The vertical feed screw of a wafer grinder must lie parallel to its guide rails. Its upper bearing housing is bolted straight to the column. The block that holds the lower bearing stands off the column by a gap that differs from machine to machine, and this part fills it.

1. Gap: 2.8 mm nominal. The fitter measures it on each machine.
2. The block's foot is 124 mm wide and 22 mm high. Two M8 screws, 100 mm apart and central in the height, pass through it into the column.
3. The column's channel is 150 mm wide here.
4. The two bearings are 312 mm apart.
5. The part is clamped by the screws and carries no feed force, as the lower bearing floats.
6. Dry space behind bellows, in a clean room; nothing may flake off.
7. One for each machine, 40 a year.

What matters here is a thickness that can be set at assembly and is the same under both screws. Between bearings 312 mm apart, an error of 0.01 mm leans the screw by 0.03 mrad.

One strip therefore lies under the whole foot, 124 × 22 mm. Two separate washers could differ and twist the block. The strip is laser-cut from 3.04 mm sheet and ground to the measured gap. At the nominal 2.8 mm that leaves 0.24 mm to take off.

304 stainless needs no coating, which would add to the ground thickness or flake, and it doesn't rust when left bare.

The two holes are 9 mm for M8 screws, so the block can find its place sideways on the feed screw before it is tightened. The corners have a radius of 2 mm.

The model, in build123d:

```python
"""Tail shim. Ground at assembly until the screw lies parallel to the rails"""

from build123d import *

SHIM_T = 2.8
TAIL_SCREWS = 100
CLEAR = {3: 3.2, 4: 4.5, 5: 5.5, 6: 6.6, 8: 9, 10: 11, 12: 13.5, 16: 17.5}
CUT = Mode.SUBTRACT
ON_BASE = (Align.CENTER, Align.CENTER, Align.MIN)


def slab(w, h, z0, z1, r=0, at=(0, 0), mode=Mode.ADD):
    """A rectangle with corners of radius r, extruded from z0 to z1."""
    with BuildPart() as feature:
        with BuildSketch(Plane.XY.offset(z0)), Locations(at):
            RectangleRounded(w, h, r) if r else Rectangle(w, h)
        extrude(amount=z1 - z0)
    add(feature.part, mode=mode)


def disc(d, z0, z1, at=(0, 0), mode=Mode.ADD):
    with Locations((*at, min(z0, z1))):
        Cylinder(d / 2, abs(z1 - z0), align=ON_BASE, mode=mode)


def bore(d, z0, z1, at=(0, 0)):
    disc(d, z0, z1, at, CUT)


t = SHIM_T

with BuildPart() as p:
    slab(124, 22, 0, t, 2)
    with GridLocations(TAIL_SCREWS, 0, 2, 1):
        bore(CLEAR[8], 0, t)

result = p.part
```
